- Guides soft, water-soaked gel beads of 7 to 8 mm from a toy's air launcher to its muzzle, two a second.
- Datum: the breech end, on the axis.
- Breech: a socket 9.465 mm across grips the first 5.3 mm.
- Housing: seats of 9.6 mm, with ribs 20.3 and 42.3 mm along, and a step 77.1 mm along that stops the tube. The space between the ribs holds over 2 cm³ of air and isn't sealed.
- The launcher's puff is expected to be spent 28 mm along; the bead coasts from there.
- Always damp. A nick in the bore would cut the beads.
- 100,000 a year.

A bore of about 7.5 mm lies in the middle of the bead sizes: an 8 mm bead squeezes through, and a 7 mm one leaks a little air. Drawn tube of 3/8 inch with a 1 mm wall has that bore and fits the socket with a light press.

Moulding loses here. Over 77 mm even 0.6 degrees of draft would open the bore by 1.6 mm, and the fit on the bead would be gone. Aluminium 6063 comes smooth from the die and doesn't rust in the damp.

The tube is sawn to 77 mm, 0.1 mm short of the step. Once the puff is spent, a coasting bead would draw a vacuum behind it, so a 4 mm hole goes through both walls at 28 mm, between the ribs, and lets air in. Tumbling after drilling takes off the burrs outside but hardly reaches those in the bore, which would nick the beads. So an abrasive nylon brush is then run through the bore, and rounds the hole's inner edges too.

CAD program (build123d, mm):

```python
"""Inner barrel. The origin is at the muzzle end, on the axis; z runs toward the breech end, which lies at z = 77."""

import math
from build123d import *

CUT = Mode.SUBTRACT
TUBE_D, TUBE_WALL, TUBE_L = 9.525, 1, 77  # 3/8 inch tube, bore 7.5 for soft beads of 7 to 8, smooth to the muzzle
BLEED_D, BLEED_AT = 4, 28  # so far along the barrel the piston's air is spent, and a cross hole lets air in behind the bead


def rod(d, a, b):
    """A round bar from point a to point b."""
    return Solid.make_cylinder(d / 2, math.dist(a, b), Plane(a, z_dir=Vector(b) - Vector(a)))


with BuildPart() as tube:
    with BuildSketch():
        Circle(TUBE_D / 2)
        Circle(TUBE_D / 2 - TUBE_WALL, mode=CUT)
    extrude(amount=TUBE_L)
    add(rod(BLEED_D, (-TUBE_D, 0, TUBE_L - BLEED_AT), (TUBE_D, 0, TUBE_L - BLEED_AT)), mode=CUT)

result = tube.part
```
